Warm air leaves an outdoor cabinet through two openings in its flat top, beneath a hollow roof. Some rain gets into that roof and runs over the top. A kerb round each opening must keep it out.

- Each opening is 180 × 70 mm, centred 110 mm to one side of the middle and 230 mm behind the front.
- The kerb carries a flat screen of 200 × 90 × 0.5 mm, which needs a level landing 10 mm wide all round. The screen's free area is 3,500 mm².
- The roof's underside is 17.5 mm above the top at 185 mm from the front, and falls 1.5° toward the back. Air must escape between screen and roof.
- The cabinet's top is 1.5 mm stainless 304. The joint to it must be watertight.
- The kerb bears only the screen.
- -25 to 45 °C, never repainted.
- Yearly need: 400.

Height is the compromise here. Water on the cabinet's top must stay below the rim, yet air needs room under the roof. A kerb 8 mm high puts the screen's upper face at 8.5 mm. The roof's underside is still 15 mm up at the kerb's rear edge, so at least 6.5 mm remains for air. Along front, back and outer side, that gap adds up to about 3,900 mm², more than the screen's own 3,500.

The part is a shallow pan turned upside down, laser-cut from 1.5 mm stainless 304 and bent on four sides. It measures 206 × 96 mm outside. The bends take 3 mm at each edge, which leaves exactly the 200 × 90 mm flat that the screen needs. The window of 180 × 70 mm matches the opening below.

Flanges this short need a narrow bending die. The corners overlap for welding, and corners and foot are welded tight, because any gap there would let water in under the rim. Stainless steel needs no paint after that.

CAD program (OpenSCAD, mm):

```openscad
// Vent collar. A kerb, welded tight round each opening in the top; it carries the screen

$fn = 96;

SKIN = 1.5;
SEAM = 0.1;  // half the gap at each corner; the gaps and bend reliefs are welded tight and ground, but drawn open
VENT_W = 180;
VENT_D = 70;
SCREEN_LAP = 10;
COLLAR_H = 8;
SIDES = [-1, 1];
eps = 0.01;

// Area below y = 0 with its two top corners rounded.
module arch(w, depth, r) {
    hull() {
        for (side = SIDES)
            translate([side * (w / 2 - r), -r]) circle(r);
        translate([-w / 2, -depth]) square([w, depth - r]);
    }
}

// Section of a sheet folded down at both ends; inside bend radius t.
module folded(w, depth, t) {
    difference() {
        arch(w, depth, 2 * t);
        translate([0, -t]) arch(w - 2 * t, depth - t + eps, t);
    }
}

// A sheet with its outer face on z = 0 and four flanges folded down; the corners have round reliefs and lap for welding.
module pan(w, h, depth, t = SKIN) {
    bend = 2 * t;
    relief = t / 2;
    lap = depth - bend - relief;

    translate([0, 0, -t])
        linear_extrude(t)
            difference() {
                square([w - 2 * bend, h - 2 * bend], center = true);
                for (x = SIDES, y = SIDES)
                    translate([x * (w / 2 - bend), y * (h / 2 - bend)]) circle(relief);
            }
    rotate([90, 0, 0])
        linear_extrude(h - 2 * (bend + relief), center = true)
            folded(w, depth, t);
    rotate([90, 0, 90])
        linear_extrude(w - 2 * (bend + relief), center = true)
            folded(h, depth, t);
    for (side = SIDES) {
        translate([side * (w - t) / 2, 0, -depth])
            linear_extrude(lap)
                square([t, h - 2 * t - 4 * SEAM], center = true);
        translate([0, side * (h - t) / 2, -depth])
            linear_extrude(lap)
                square([w - t, t], center = true);
    }
}

module rounded_rectangle(w, h, r) {
    offset(r = r) square([w - 2 * r, h - 2 * r], center = true);
}

rim = SCREEN_LAP + 2 * SKIN;

difference() {
    pan(VENT_W + 2 * rim, VENT_D + 2 * rim, COLLAR_H);
    translate([0, 0, -SKIN - eps])
        linear_extrude(SKIN + 2 * eps)
            rounded_rectangle(VENT_W, VENT_D, 3);
}
```
